Three planet gears turn between an output carrier and this part, which supports the rear ends of their pins. Distances run to the rear from the carrier's rear face.

- Planets: 15 mm across, centred on 21.6 mm at 0°, 120° and 240°. With their washers they fill 0 to 8.7.
- Pins: 4 mm, ending at 10.6 with a 0.5 mm taper. Each carries 617 N at the joint's 20 N m peak, half of it here, both ways and without play.
- M3 screws arrive through the carrier on 24.5 mm at 60°, 180° and 300°, and reach 8 mm past its face.
- Ball bearing, bore 30 mm, from 8.7 to 12.7: its inner ring (32.2 mm outside) must be drawn forward.
- A faster disc, 27 mm across with its front face at 11.0 and a 0.1 mm washer before it, turns behind. Its 9.9 mm hub reaches forward to 8.3. From there a sun gear 8.8 mm across, which turns with it between the planets, runs on to 0.1, and its 6 mm neck into the carrier.
- Other washers pass at 13.6.
- 2,000 a year, running in grease.

This piece has to hold pins, clamp a bearing and make room for a faster disc within 13.3 mm of length. I turn it from 7075 and mill three bays 16 mm wide, which clear the planets by 0.5 mm. What remains between them is three posts that stand on the carrier and take the M3 screws, with at least 1.1 mm of wall round each thread.

The pin holes are 3.98 mm, 0.02 mm tight, and reamed together with the carrier's so that they line up. They go through a 2 mm floor, of which chamfer and taper leave 1.2 mm in full contact. Half of 617 N on that is about 64 MPa, which 7075 bears easily.

The 29.98 mm journal is a push fit in the bearing, and a collar 0.6 mm thick behind it pulls the inner ring forward as the screws tighten. From the rear, a nest 27.5 mm across and 2.6 mm deep takes the disc, and a 10.5 mm hole passes its hub.

The model, in CadQuery:

```python
"""Carrier back plate. z = 0 is its rear face, 13.3 mm behind the carrier's rear face, and z runs forward."""

import cadquery as cq

BODY_D = 55
COVER_H, BASE_T, MOTOR_H, GEAR_H, FLANGE_PROUD = 10, 1.5, 27, 17, 1
LEAD_IN, BREAK = 0.3, 0.2  # chamfers of seats and of other edges
TIGHT = 0.02
FLANGE_T = 5
FLANGE_SCREW_PCD = 24.5
FLANGE_SCREW_ANGLE = 60
MOUTH = 0.1  # chamfer of drilled holes
MODULE = 0.6
SUN_TEETH = 12
PLANET_TEETH = 24
PLANETS = 3
ORBIT_PCD = MODULE * (SUN_TEETH + PLANET_TEETH)
SECOND_FACE = 7
SECOND_RING_W = 8.2
PLANET_HUB = 0.6
END_PLAY = 0.05  # each side of a planet
PIN_D = 4
WASHER = (4, 10, 0.2)
PIN_HOLE = PIN_D - TIGHT
NEST_D, NEST_DEPTH, SUN_WAY_D = 27.5, 2.6, 10.5  # room for the faster disc, and the way for its hub and the sun gear
COLLAR_T, CAGE_D = 0.6, 29.8  # the back plate's shoulder behind its bearing, and the circle round its posts
MAIN_BORE = 30
MAIN_INNER = 32.2
MAIN_W = 4
SPACER_T = 0.5
MAIN_JOURNAL = MAIN_BORE - 0.02  # a push fit, which the aluminium fills at about 80 degrees C
Z_BASE = COVER_H
Z_MOTOR = Z_BASE + BASE_T
Z_GEAR = Z_MOTOR + MOTOR_H
Z_FRONT = Z_GEAR + GEAR_H
Z_TOP = Z_FRONT + FLANGE_PROUD
Z_FLANGE = Z_TOP - FLANGE_T
Z_FRONT_BEARING = Z_FLANGE - MAIN_W
Z_SPACER = Z_FRONT_BEARING - SPACER_T
Z_REAR_BEARING = Z_SPACER - SECOND_RING_W - MAIN_W
Z_BACK = Z_REAR_BEARING - COLLAR_T
Z_CARRIER = Z_FRONT_BEARING
Z_SECOND_PLANET = Z_CARRIER - WASHER[2] - END_PLAY - PLANET_HUB - SECOND_FACE
Z_PLANET_FLOOR = Z_SECOND_PLANET - PLANET_HUB - END_PLAY - WASHER[2]
BACK_H, BACK_FLOOR = Z_CARRIER - Z_BACK, Z_PLANET_FLOOR - Z_BACK
PLANET_ROOM = 16
BACK_OUT = [
    (MAIN_INNER / 2 - BREAK, 0), (MAIN_INNER / 2, BREAK), (MAIN_INNER / 2, COLLAR_T),
    (MAIN_JOURNAL / 2, COLLAR_T), (MAIN_JOURNAL / 2, COLLAR_T + MAIN_W),
    (CAGE_D / 2, COLLAR_T + MAIN_W + LEAD_IN), (CAGE_D / 2, BACK_H - LEAD_IN), (CAGE_D / 2 - LEAD_IN, BACK_H)]
BACK_IN = [
    (NEST_D / 2, 0), (NEST_D / 2, NEST_DEPTH), (SUN_WAY_D / 2 + LEAD_IN, NEST_DEPTH),
    (SUN_WAY_D / 2, NEST_DEPTH + LEAD_IN), (SUN_WAY_D / 2, BACK_H)]

floor = cq.Workplane("XY", origin=(0, 0, BACK_FLOOR))
top = cq.Workplane("XY", origin=(0, 0, BACK_H))
reach = (BODY_D - ORBIT_PCD) / 2 + PLANET_ROOM  # the slots run from the pitch circle out past the rim

plate = (
    cq.Workplane("XZ")
    .polyline(BACK_OUT + BACK_IN[::-1])
    .close()
    .revolve(360, (0, 0, 0), (0, 1, 0))
    # leaves three posts
    .copyWorkplane(floor)
    .polarArray((ORBIT_PCD + reach) / 2, 0, 360, PLANETS)
    .slot2D(reach + PLANET_ROOM, PLANET_ROOM)
    .cutBlind(BACK_H)
    # pin holes
    .copyWorkplane(floor)
    .polarArray(ORBIT_PCD / 2, 0, 360, PLANETS)
    .cskHole(PIN_HOLE, PIN_HOLE + 2 * BREAK, 90, depth=BACK_FLOOR - NEST_DEPTH)
    # threads in the posts
    .copyWorkplane(top)
    .polarArray(FLANGE_SCREW_PCD / 2, FLANGE_SCREW_ANGLE, 360, PLANETS)
    .cskHole(3, 3 + 2 * MOUTH, 90, depth=BACK_H - NEST_DEPTH)
)

result = plate
```
